Four short columns carry the goods rack of a hospital cart down to its chassis, passing the load by the thin hood. This task is one column; all four are the same, 80 a year.

Datum is the top of the frame rail below, which is 25 mm wide. A cap plate, 25 mm square, is welded on the column's upper end, its underside at 126.8 mm. Under the cap hangs a weld nut, 16.2 mm across its corners and 6.5 mm deep. The rack bolt's tip reaches 7.8 mm below the cap, so the column must leave that space free.

Worst load is 800 N downward plus 250 N from a shove on the rack's top, with 50 N sideways at the cap. The space is enclosed but can be damp.

A hollow section is the simple answer, because nut and bolt tip need room inside. Square tube of 25 x 25 x 1.5 mm leaves a 22 mm bore for the 16.2 mm nut. Its outside matches both rail and cap, so it can be welded all round.

Strength is ample. The downward 1,050 N on about 135 mm² is 8 MPa. The side load bends the foot with 50 x 126.8 = 6.3 N m, about 7 MPa more.

Length is what matters, since the four caps together set the level of the rack. Each piece is sawn square to 126.8 mm from stainless 304 tube, with no further machining. The material needs no paint in the damp base and welds directly to a stainless frame.

CAD program (build123d, mm):

```python
"""Upright."""

from build123d import *

CLEARANCE, HOOD_HEIGHT = 45, 250
SKIN = 1.2
DECK_Z = CLEARANCE + HOOD_HEIGHT
PLATE = 4
TUBE, TUBE_WALL = 25, 1.5
FRAME_Z = 138
FRAME_TOP = FRAME_Z + TUBE
UPRIGHT_LENGTH = DECK_Z - SKIN - PLATE - FRAME_TOP
width = TUBE
height = TUBE
wall = TUBE_WALL
length = UPRIGHT_LENGTH

with BuildPart() as tube:
    with BuildSketch():
        RectangleRounded(width, height, 2 * wall)
        RectangleRounded(width - 2 * wall, height - 2 * wall, wall, mode=Mode.SUBTRACT)
    extrude(amount=length)

result = tube.part
```
